This part brings current into one end of a foil heater on the wall of a laboratory vacuum oven. Measure x from the inner end of the foil's contact pad, and z from the pad's top.

The pad is nichrome, 0.1 mm thick and 9 mm wide. It can be reached only from above, between x -1 and 13 mm. An earthed aluminium plate surrounds it: its top is at z 3.5, and its opening ends at x 18. Stay at least 5 mm away from that plate.

The terminal block's steel bar lies at z 12.5, from x 18 onward, in a channel 9.4 mm wide. Its M4 screw for your part is at x 24. The supply lead's washer starts at x 30.5.

The current is 4.35 A. The foil can reach 400 °C in air, and heat shifts it slightly against the block, which mustn't tear it. We need 6,400 a year.

The tab has to join a fragile hot foil to a screw terminal 12.5 mm above it. I choose nickel 201: it welds to nichrome, stands 400 °C in air and is soft enough to give when foil and block shift. The commoner nickel 200 holds more carbon, which makes it brittle in long service above about 315 °C.

The strip is 9 mm wide, like the pad, and 0.3 mm thick. Beside the screw hole it carries 4.35 / ((9 - 4.5) × 0.3) = 3.2 A/mm², elsewhere half of that.

It is a Z. The lower leg lies 12 mm along the pad, so it can be welded from above. The upright then stands 6 mm from the earthed plate. The upper leg lies on the terminal bar, with a 4.5 mm hole for the M4 screw, and ends 1.5 mm short of the lead's washer. With 0.2 mm of play on each side, the channel keeps it from turning as the screw is tightened.

A multi-slide takes 9 mm strip from the coil, pierces the hole, cuts the blank off and forms both bends, which suits 6,400 a year.

The model, in CadQuery:

```python
"""Terminal tab. A soft nickel tail from the element's pad up to the insulator, between whose barriers it can't turn.
x = 0 is the heater's middle, so the pad's inner end, the brief's x 0, is at x = 86; z = 0 is the pad's top."""

import cadquery as cq

CLEAR = {3: 3.4, 4: 4.5, 5: 5.5, 6: 6.6}
MICA_T, FOIL_T, PLATE_T = 0.5, 0.1, 3
COVER_AT = MICA_T + FOIL_T  # the layers' heights over the chamber's wall
PLATE_AT = COVER_AT + MICA_T
HEATER_T = PLATE_AT + PLATE_T
TAIL_W = 9
TAIL_T = 0.3
TAIL_R = 0.6
TAIL_START = 86
TAIL_RISE = 98
TAIL_SCREW = 110
TAIL_END = 115
INSULATOR_H = 9

top = HEATER_T + INSULATOR_H - COVER_AT
outer_r = TAIL_R + TAIL_T

result = (
    cq.Workplane("XZ")
    .moveTo(TAIL_START, 0)
    .lineTo(TAIL_RISE - outer_r, 0)
    .tangentArcPoint((outer_r, outer_r))
    .lineTo(TAIL_RISE, top - TAIL_R)
    .tangentArcPoint((TAIL_R, TAIL_R))
    .lineTo(TAIL_END, top)
    .lineTo(TAIL_END, top + TAIL_T)
    .lineTo(TAIL_RISE + TAIL_R, top + TAIL_T)
    .tangentArcPoint((-outer_r, -outer_r))
    .lineTo(TAIL_RISE - TAIL_T, outer_r)
    .tangentArcPoint((-TAIL_R, -TAIL_R))
    .lineTo(TAIL_START, TAIL_T)
    .close()
    .extrude(TAIL_W / 2, both=True)
    .faces(">Z")
    .workplane(origin=(TAIL_SCREW, 0, 0))
    .hole(CLEAR[4])
)
```
